This part closes the rod end of a 50.8 mm bore air cylinder at up to 17.2 bar. Heights run inward from its outer face: the tube (57.08 mm outside, 50.83 mm bore) ends at 11.6 mm on a 51 x 1.2 mm O-ring, the piston lands there on a 40-46 mm ring, the 19.02 mm rod passes through, its U-cup is 19.05 x 23.81 x 2.38 mm, and its guide bush, 27.07 mm outside and 9 mm long, may reach 13.7 mm. Seen from inside, four #10-32 screws on a 64.4 mm circle from 22.5 degrees reach up to 2.8 mm and pull 16.6 kN in all; four #10 mounting screws on a 68.3 mm circle from 45 degrees have 7.9 x 4.8 mm heads that must lie below the outer face; a 1/8-27 NPT fitting enters radially at 180 degrees. Yearly need: 2,000, within 90 mm diameter.

Everything that guides or seals the rod goes in from the inside, so one chucking can cut the tube seat, bush seat and seal pocket true to each other. The outer lip is 1.3 mm thick with a 19.5 mm hole that clears the rod. Behind it lies a pocket 23.81 mm across and 3 mm long for the U-cup, then a 27 mm seat whose shoulder stops the bush 4.3 mm from the outer face. The bush closes the pocket, so no retaining ring is needed, and it ends at 13.3 mm, inside its limit.

The disc is 6061-T6 bar, turned, then milled, tapped and anodised black. It is 12.7 mm thick, which leaves 1.2 mm on each side of the NPT thread. Mounting counterbores 8.7 mm across reach out to 77 mm, so a diameter of 79.4 mm keeps 1.2 mm of rim. The clamping screws' holes are tapped right through.

CAD program (CadQuery, mm):

```python
"""Head. Built with its outer face down. TIE_ANGLE counts as seen from outside, so the tie holes take its negative."""

import cadquery as cq
from math import radians, tan

DISC_D = 79.4
DISC_T = 12.7
EDGE = 0.3  # chamfer on rims and mouths
LEAD = 0.5  # lead-in of seats and spigots
DRILL_POINT = 140
TAP_LEAD = 2.5  # pitches at a tap's tip that leave no full thread
SEAT_D = 57.15
SEAT_DEPTH = 1.1  # leaves 0.85 of metal over the end of the port's tap drill
SEAT_Z = DISC_T - SEAT_DEPTH  # the floor, from a disc's outer face
ORING_BORE, ORING_CORD = 51, 1.2
ORING_D = ORING_BORE + ORING_CORD
ORING_GROOVE_D = ORING_D + ORING_CORD
ORING_GROOVE_W, ORING_GROOVE_DEPTH = 1.7, 0.95  # 21% squeeze, 70% full
HOLES = 4
MOUNT_PCD, MOUNT_ANGLE = 68.3, 45
TIE_PCD, TIE_ANGLE = 64.4, MOUNT_ANGLE + 22.5
CLEAR_D = 5.2
CBORE_D = 8.7
CBORE_DEPTH = 5.1
TIE_D = 4.83
PORT_D, PORT_PITCH, PORT_TAPER = 10.24, 25.4 / 27, 1 / 16  # major diameter at the mouth
PORT_Z = DISC_T / 2
PORT_HAND_L, PORT_WRENCH_L = 4.1, 3 * PORT_PITCH  # L1 and L3: a fitting is hand tight, then wrench tight, at 6.9
PORT_THREAD_L = PORT_HAND_L + PORT_WRENCH_L + PORT_PITCH  # 7.9 of full thread, with a turn for the gauge's tolerance
PORT_TAP_L = PORT_THREAD_L + TAP_LEAD * PORT_PITCH  # 10.2 to the tip of a short-projection taper tap
PORT_DRILL_D = 8.8
PORT_DRILL_L = 11.7
AIR_D = 4  # drillings from port to chamber
AIR_R = 17.5  # where they open into the chamber
AIR_L = DISC_D / 2 - AIR_R + 1  # along the port's axis
RISER_L = DISC_T - PORT_Z + 0.5  # down from the inner face
CUP_W = CUP_H = 2.38
CUP_GROOVE_W = 3
ROD_SIZE = 19.05
LIP_D = 19.5  # clears the rod; a low-profile cylinder has no wiper
LIP_T = 1.3
POCKET_D = ROD_SIZE + 2 * CUP_W
BUSH_SEAT_D = 27
BUSH_SHOULDER = LIP_T + CUP_GROOVE_W  # below the head's outer face


def point_length(d, angle=DRILL_POINT):
    """Height of a cone of that diameter and included angle."""
    return d / 2 / tan(radians(angle / 2))


def half_section(*corners):
    """A sketch through (radius, z) corners, to revolve about Z."""
    return cq.Workplane("XZ").polyline(corners).close()


def circles(part, d, *heights):
    """The round edges of that diameter at those heights."""
    return part.edges("%CIRCLE").filter(
        lambda e: abs(2 * e.radius() - d) < 1e-4 and any(abs(e.Center().z - z) < 1e-4 for z in heights)
    )


def blind_hole(d, depth):
    """A drilled hole from z = 0 down, with its point."""
    section = half_section((0, 0), (0, -depth - point_length(d)), (d / 2, -depth), (d / 2, 0))
    return section.revolve(360, (0, 0, 0), (0, 1, 0))


def tapped_hole(d, tap_l, drill_d, drill_l, taper=0):
    """A blind tapped hole from z = 0 down: chamfer, thread to the tap's tip, tap drill and point."""
    mouth_r, tip_r = ((d - depth * taper) / 2 for depth in (EDGE, tap_l))
    section = half_section((0, 0), (0, -tap_l), (tip_r, -tap_l), (mouth_r, -EDGE), (mouth_r + EDGE, 0))
    return section.revolve(360, (0, 0, 0), (0, 1, 0)).union(blind_hole(drill_d, drill_l))


def end_disc():
    """The disc with its tube seat, port and mounting holes. The outer face is z = 0, the tube stands on top."""
    port = tapped_hole(PORT_D, PORT_TAP_L, PORT_DRILL_D, PORT_DRILL_L, PORT_TAPER)
    air, riser = blind_hole(AIR_D, AIR_L), blind_hole(AIR_D, RISER_L)
    disc = cq.Workplane("XY").circle(DISC_D / 2).extrude(DISC_T)
    disc = circles(disc, DISC_D, 0, DISC_T).chamfer(EDGE)
    # Tube seat, with the O-ring's groove in its floor
    disc = disc.faces(">Z").workplane().hole(SEAT_D, SEAT_DEPTH)
    disc = circles(disc, SEAT_D, DISC_T).chamfer(EDGE)
    groove = (
        cq.Workplane("XY", origin=(0, 0, SEAT_Z))
        .circle(ORING_GROOVE_D / 2)
        .circle(ORING_GROOVE_D / 2 - ORING_GROOVE_W)
        .extrude(-ORING_GROOVE_DEPTH)
    )
    disc = disc.cut(groove)
    # Port, and the drillings that lead under the tube into the chamber
    for drilling in (port, air):
        disc = disc.cut(drilling.rotate((0, 0, 0), (0, 1, 0), -90).translate((-DISC_D / 2, 0, PORT_Z)))
    disc = disc.cut(riser.translate((-AIR_R, 0, DISC_T)))
    # Mounting holes
    disc = disc.faces(">Z").workplane().polarArray(MOUNT_PCD / 2, MOUNT_ANGLE, 360, HOLES).hole(CLEAR_D)
    return circles(disc, CLEAR_D, DISC_T).chamfer(EDGE)


head = end_disc()
# Rod hole
head = head.faces(">Z").workplane().cboreHole(LIP_D, POCKET_D, DISC_T - LIP_T)
head = head.faces(">Z").workplane().hole(BUSH_SEAT_D, DISC_T - BUSH_SHOULDER)
head = circles(head, LIP_D, 0).chamfer(EDGE)
head = circles(head, POCKET_D, BUSH_SHOULDER).chamfer(EDGE)
head = circles(head, BUSH_SEAT_D, SEAT_Z).chamfer(LEAD)
# Counterbores for the mounting screws
head = head.faces("<Z").workplane().polarArray(MOUNT_PCD / 2, MOUNT_ANGLE, 360, HOLES).hole(CBORE_D, CBORE_DEPTH)
head = circles(head, CBORE_D, 0).chamfer(EDGE / 2)
# Tapped holes for the tie screws
head = head.faces(">Z").workplane().polarArray(TIE_PCD / 2, -TIE_ANGLE, 360, HOLES).hole(TIE_D)
head = circles(head, TIE_D, 0, DISC_T).chamfer(EDGE)

result = head
```
